Each of a robot's two rubber tracks has one driven wheel, so we need 200,000 a year. Measure along the axle from the middle of the track, outward positive.

The gearmotor's face is at -7.4 mm and the module's wall at -5.8. The steel shaft is 3 mm across with a flat leaving 2.5 mm. The flat starts at -6.4 and the shaft ends at +2.6. The shell's wall is at +6.2 where it comes nearest.

The belt is soft silicone, 9.5 mm wide and 1.5 mm thick, and runs on a 24 mm diameter. Inside it has two rows of round lugs, 2.3 mm across and spaced 5 mm at mid-thickness when stretched. The rows start 1.3 mm either side of the middle.

The motor stalls at 25 mN·m, and the whole 2.7 N weight of the robot can land on one wheel. Hair and grit will get in, and nobody will oil it.

The belt's 5 mm spacing holds at mid-thickness, on a circle of 25.5 mm, which gives 16 pockets in each row. They are 2.6 mm across, 0.3 more than the lugs, and are cut from both sides. A 2.2 mm web stays between the two rows. The belt's lugs straddle it with 0.2 mm to spare on each side, so the belt can't walk off.

I mould the wheel in acetal, which is tough and keeps its size. The D-shaped bore is 0.08 mm tight on the shaft, so it presses on and needs no screw, and the flat carries the torque. The 6.4 mm hub runs from the track's inner edge to 3.2 mm outside the middle, which puts about 7 mm of it on the flat. At stall the belt pulls with 25 / 12.7 = 2 N, shared by several lugs.

A solid wheel would sink as it cools. Rim, 1.5 mm web and five thin ribs keep the sections even, and the tool parts in the web.

The part in FreeCAD (millimetres):

```python
"""Drive wheel."""

import math
import FreeCAD as App
import Part
from FreeCAD import Vector

DRAFT = 1.0
RIB = 1.1
TRACK_X, TRACK_W = 21, 9.5
WHEEL_D = 24
LUGS = 16
LUG_D = 2.3
LUG_GAP = 2.6
RIM_ID, WEB_T, HUB_D, SPOKES = 18.6, 1.5, 6.4, 5
IDLER_END = 24.2
SHAFT_D = 3
SHAFT_FLAT = 2.5
Z_AXIS = Vector(0, 0, 1)


def tan(degrees):
    return math.tan(math.radians(degrees))


def pin(d, root, tip, draft=DRAFT):
    """Round boss, or the hole that a core pin leaves: d across at height tip, and wider by the draft at height root."""
    wide = d / 2 + abs(tip - root) * tan(draft)
    low, high = (wide, d / 2) if root < tip else (d / 2, wide)
    return Part.makeCone(low, high, abs(tip - root), Vector(0, 0, min(root, tip)))


def drafted(w, l, root, tip, draft=DRAFT):
    """A block that is w x l at height root and narrows toward height tip."""
    inset = (tip - root) * tan(draft)
    block = Part.makeWedge(-w / 2, root, -l / 2, -l / 2 + inset, -w / 2 + inset,
                           w / 2, tip, l / 2, l / 2 - inset, w / 2 - inset)
    return block.rotated(Vector(0, 0, 0), Vector(1, 0, 0), 90)


def wheel_disc(hub_from, hub_to):
    """Rim, web, spokes and hub; +z is the outer side."""
    r, half = WHEEL_D / 2, TRACK_W / 2
    lean = half * tan(DRAFT)
    profile = [(0, hub_from), (HUB_D / 2 - lean, hub_from), (HUB_D / 2, -WEB_T / 2), (RIM_ID / 2, -WEB_T / 2),
               (RIM_ID / 2 + 2 * lean, -half), (r - lean, -half), (r, 0), (r - lean, half),
               (RIM_ID / 2 + 0.7, half), (RIM_ID / 2, half - 1.5), (RIM_ID / 2 - lean, WEB_T / 2),
               (HUB_D / 2, WEB_T / 2), (HUB_D / 2 - lean, hub_to), (0, hub_to)]
    points = [Vector(x, 0, z) for x, z in profile]
    face = Part.Face(Part.makePolygon(points + points[:1]))
    disc = face.revolve(Vector(0, 0, 0), Z_AXIS, 360)

    spoke = drafted((RIM_ID - HUB_D) / 2 + 1, RIB + 0.1, 0, hub_to - 0.3)
    spoke = spoke.translated(Vector((RIM_ID + HUB_D) / 4, 0, 0))
    spokes = [spoke.rotated(Vector(0, 0, 0), Z_AXIS, 360 * k / SPOKES) for k in range(SPOKES)]
    disc = disc.multiFuse(spokes).removeSplitter()

    pockets = []
    for side in (-1, 1):
        pocket = pin(LUG_D + 0.3, side * half, side * (LUG_GAP / 2 - 0.2)).translated(Vector(r, 0, 0))
        pockets += [pocket.rotated(Vector(0, 0, 0), Z_AXIS, 360 * k / LUGS) for k in range(LUGS)]
    return disc.cut(pockets)


wheel = wheel_disc(-TRACK_W / 2, IDLER_END - TRACK_X)

# D bore, 0.08 tight on the motor's 3 mm shaft
bore_r = SHAFT_D / 2 - 0.04
flat_y = SHAFT_FLAT - SHAFT_D / 2 - 0.04
flat_x = math.sqrt(bore_r ** 2 - flat_y ** 2)
left = Vector(-flat_x, flat_y, -TRACK_W)
right = Vector(flat_x, flat_y, -TRACK_W)
arc = Part.Arc(left, Vector(0, -bore_r, -TRACK_W), right).toShape()
flat = Part.LineSegment(right, left).toShape()
bore = Part.Face(Part.Wire([arc, flat])).extrude(Vector(0, 0, 2 * TRACK_W))
wheel = wheel.cut(bore)
wheel = wheel.cut(pin(SHAFT_D - 0.1, -TRACK_W / 2, 0.45 - TRACK_W / 2, 45))

result = wheel.removeSplitter()
Part.show(result)
```
